Three small air valves have to sit on the manipulator's handle, close to the buttons that work them. The handle has two level steel tubes, 28 mm in diameter and 320 apart. Measured from the centre line of the post that carries the handle, their undersides are straight and free from 96 to 238 mm; a bend lies before that and a gusset after it. Each valve is 90 x 30 and 30 high, with two M4 screws 76 apart that reach 5 mm past its base. Tubes of 4 and 6 mm plug into the tops and need room to bend. Operators pull the handle about with up to 200 N, so nothing may work loose. 60 a year.

One plate under both tubes carries the valves and also ties the two sides of the handle together. The handle is steel, so S235 can be welded straight to it, with no clamps to loosen.

The plate is 348 mm wide, out to the tubes' outer flanks, and 120 long, from 110 to 230 mm off the post's centre line. That stays clear of the bend and about 9 mm short of the gussets, and gives each 90 mm valve 15 to spare at both ends. The valves stand 90 apart, which leaves 60 mm between them for the tubes to turn.

At 5 mm thick it holds the full 5 mm of the M4 screws without nuts below. Outline and 6 mm corners are laser-cut, with a 0.5 chamfer because hands and hoses touch the edges. The six threads are cut after welding, so that spatter and heat can't spoil them.

The model, in OpenSCAD:

```openscad
// Valve shelf. The origin is the middle of its underside, 170 mm out from the post's centre line; x points away from the post, and the handle's tubes lie on the top face.

$fn = 96;

HANDLE_D = 28;
HANDLE_Y = 160;
SHELF_L = 120;
SHELF_T = 5;
SHELF_VALVES = [-90, 0, 90];
VALVE_SCREW_X = 38;
EDGE = 0.5;  // the chamfer round plates that are too large to tumble
SIDES = [-1, 1];
eps = 0.01;

// A plate with rounded corners and the outer edges of both faces chamfered.
module plate(length, width, thickness, r) {
    hull()
        for (x = SIDES, y = SIDES)
            translate([x * (length / 2 - r), y * (width / 2 - r), 0]) {
                cylinder(h = thickness, r = r - EDGE);
                translate([0, 0, EDGE])
                    cylinder(h = thickness - 2 * EDGE, r = r);
            }
}

difference() {
    plate(SHELF_L, 2 * HANDLE_Y + HANDLE_D, SHELF_T, 6);
    for (y = SHELF_VALVES, s = SIDES)
        translate([s * VALVE_SCREW_X, y, -eps])
            cylinder(h = SHELF_T + 2 * eps, d = 4);  // M4
}
```
